The air pump in a hand-held pipette controller needs a flexible wall that a rod pushes and pulls to change the chamber's volume.

- Datum: the pump bracket's flat face, on the rod's axis. The bracket's bore there is 12 mm.
- Rod: a 6 mm foot, level with the datum at mid-stroke. Its spigot is 3.2 mm across and 0.65 mm high, and a 5 mm washer is screwed down onto it.
- Rim: held in the chamber plate's recess, 16.2 mm across and 1.25 mm deep. The plate lands on the bracket.
- Both joints are airtight.
- Chamber ceiling: 2.1 mm above the datum from 4.4 to 10 mm diameter, falling to 1.25 mm at 12 mm. Its middle is deeper, to clear the screw's head.
- Motion: 0.7 mm each way at 6,000 rpm, four hours a shift. The foot also tilts 3 degrees each way, and nothing else guides it.
- Duty: 5 mL/s of room air, at up to 0.3 bar of suction or pressure, from a 1.5 W motor.
- Quantity: 20,000 a year.

Four hours at 100 strokes a second is 1.4 million strokes a shift, so the web should bend and not stretch. It has one convolution, moulded at mid-stroke. About 3.0 mm of web spans the 2.6 mm between hub and rim. At full throw the straight distance is √(2.6² + 0.7²) = 2.7 mm, so slack remains.

Compression-moulded silicone, 0.5 mm thick in the web, is soft enough for the small motor and lets the foot tilt.

The mean working diameter is 9 mm: 64 mm² × 1.4 mm × 100 per second = 9 mL/s swept, against 5 needed.

The rim carries a 1.6 mm bead. Its 1.25 mm recess squeezes it by 22%, and the rubber can bulge inward. The hub is 0.8 mm thick, and the washer stops on the spigot at 0.65 mm, a squeeze of 19%. Hard stops set both seals, whatever the screws' torque.

The crest stands 1.2 mm high toward the chamber and moves about half the throw, so it clears the 2.1 mm ceiling.

CAD program (FreeCAD, mm):

```python
"""Diaphragm. Moulded at mid-stroke, with a convolution that rolls between the rod's foot and the bracket's bore."""

import math

import FreeCAD as App
import Part
from FreeCAD import Vector

PUMP_BORE = 12
DIAPHRAGM_D = 16
DIAPHRAGM_T = 0.5
HUB_T = 0.8
BEAD_T = 1.6
FOOT_D = 6


def turned(*points, rounds=()):
    """A solid about z from corners (r, z); rounds are (corner's number, radius)."""
    corners = [Vector(r, 0, z) for r, z in points]
    radii = dict(rounds)
    edges = []
    first = last = corners[0]
    for k, corner in enumerate(corners[1:], 1):
        if k not in radii:
            edges.append(Part.LineSegment(last, corner).toShape())
            last = corner
            continue
        radius = radii[k]
        back = (corners[k - 1] - corner).normalize()
        ahead = (corners[(k + 1) % len(corners)] - corner).normalize()
        half = (math.pi - back.getAngle(ahead)) / 2
        length = radius * math.tan(half)
        start, end = corner + back * length, corner + ahead * length
        middle = corner + (back + ahead).normalize() * (radius / math.cos(half) - radius)
        edges.append(Part.LineSegment(last, start).toShape())
        edges.append(Part.Arc(start, middle, end).toShape())
        last = end
    edges.append(Part.LineSegment(last, first).toShape())
    profile = Part.Face(Part.Wire(edges))
    return profile.revolve(Vector(0, 0, 0), Vector(0, 0, 1), 360)


t, hub, rim = DIAPHRAGM_T, FOOT_D / 2 + 0.2, PUMP_BORE / 2 - 0.2
mid = (hub + rim) / 2

result = turned((1.6, 0), (hub, 0), (mid, 1), (rim, 0), (DIAPHRAGM_D / 2, 0), (DIAPHRAGM_D / 2, BEAD_T), (rim + 0.8, BEAD_T), (rim + 0.6, t), (rim + t / 3, t),
              (mid, 1 + 1.25 * t), (hub - t / 3, t), (hub - 0.5, t), (hub - 0.7, HUB_T), (1.6, HUB_T),
              rounds=[(1, 0.3 + t), (2, 1.1), (3, 0.3 + t), (8, 0.3), (9, 1.1 + t), (10, 0.3)])
Part.show(result)
```
